A robot arm hangs on one run of a toothed belt: HTD 3M, 9 mm wide, teeth 1.15 mm high. Design the piece that grips the toothed side against a block on the arm. The block has M3 threads 7.6 mm either side of the belt's middle, in two rows 18 mm apart, and M3 × 20 cap screws are used. Behind the belt's tooth roots there are 17.2 mm before the returning run. The piece must also trip a fixed slotted sensor at the bottom of the travel. The sensor's slot is 6 mm wide, centred 9 mm behind the tooth roots. Its beam crosses 1.35 mm to the mast side of the belt's middle, and its floor is at 5.85 mm. The tripping edge belongs 22 mm below the lower screws. Peak pull is 74 N; 100 a year.

Friction alone would let the belt creep and shift the taught heights, so each tooth gets its own groove. Ten grooves in a 30 mm face bring the pull to 7.4 N a tooth. They are 1.25 mm deep, so the teeth do not bottom, and 11 mm long, which keeps them clear of the screws.

The body is 10 mm thick. With 3 mm screw heads, 4.2 mm remains to the returning run.

The sensor's flag is part of the same piece, a tongue below the body, so nothing has to be set between belt and sensor. It is 2 mm thick, with 2 mm of air on each side in the slot, and it covers the beam yet stays 1 mm off the slot's floor. Radii of 4.2 mm at its root suit the cutter. All of it is milled from aluminium 6061-T6 and anodised black.

CAD program (CadQuery, mm):

```python
"""Belt jaw. Its grooves take ten teeth of the lift belt, and its tongue runs through the home sensor.
Drawn in the arm's frame, z up and the mast toward +y: the belt's tooth roots lie on x = -10.83, its middle on y = -14.35, and the lower screws on z = 24."""

import math
import cadquery as cq

HTD = (3, 0.38, 0.8, 1.15, 0.95)
TABLE_Z = 140
SHAFT_X = -20
SHAFT_Z = 23
LIFT_TEETH = (20, 20)
LIFT_BELT_Y = -14.35
ARM_Z = 544
CLAMP_Y = (-25.3, -3.4)
GRIP_Z, GRIP_T, GRIP_SCREWS = (18, 48), 10, [(LIFT_BELT_Y + y, z) for y in (-7.6, 7.6) for z in (24, 42)]  # the lift belt's toothed jaw
TONGUE_T, TONGUE_Y, TONGUE_Z = 2, (-17, -9.5), 2  # under that jaw, the flag for the lift's home
CLEARANCE = {2: 2.4, 2.5: 2.9, 3: 3.4, 4: 4.5, 5: 5.5, 6: 6.6}


def span(pair):
    return pair[1] - pair[0]


def pitch_radius(form, teeth):
    return form[0] * teeth / math.tau


LIFT_RUN = SHAFT_X + pitch_radius(HTD, LIFT_TEETH[0])  # pitch line of the run that carries the arm
GRIP_FACE = round(LIFT_RUN - HTD[1], 2)

face, back = GRIP_FACE, GRIP_FACE - GRIP_T
first = GRIP_Z[0] + (TABLE_Z + SHAFT_Z + HTD[0] / 2 - ARM_Z - GRIP_Z[0]) % HTD[0]
teeth = [(LIFT_BELT_Y, first + k * HTD[0]) for k in range(round(span(GRIP_Z) / HTD[0]))]

tongue = cq.Workplane(origin=(back, TONGUE_Y[0], TONGUE_Z)).box(
    TONGUE_T, span(TONGUE_Y), GRIP_Z[0] - TONGUE_Z, centered=False
)
jaw = (
    cq.Workplane(origin=(back, CLAMP_Y[0], GRIP_Z[0]))
    .box(GRIP_T, span(CLAMP_Y), span(GRIP_Z), centered=False)
    .union(tongue)
)
# the tongue's roots
jaw = (
    jaw.edges("|X")
    .filter(lambda e: e.Length() < GRIP_T - 1 and abs(e.Center().z - GRIP_Z[0]) < 0.01)
    .fillet(4.2)
)

groove = cq.Sketch().rect(11, 2.1).vertices().fillet(1.04)
jaw = (
    jaw.copyWorkplane(cq.Workplane("YZ", origin=(face, 0, 0)))
    .pushPoints(teeth)
    .placeSketch(groove)
    .cutBlind(-(HTD[3] + 0.1))
)
jaw = (
    jaw.copyWorkplane(cq.Workplane("YZ", origin=(face, 0, 0)))
    .pushPoints(GRIP_SCREWS)
    .hole(CLEARANCE[3])
)

result = jaw
```
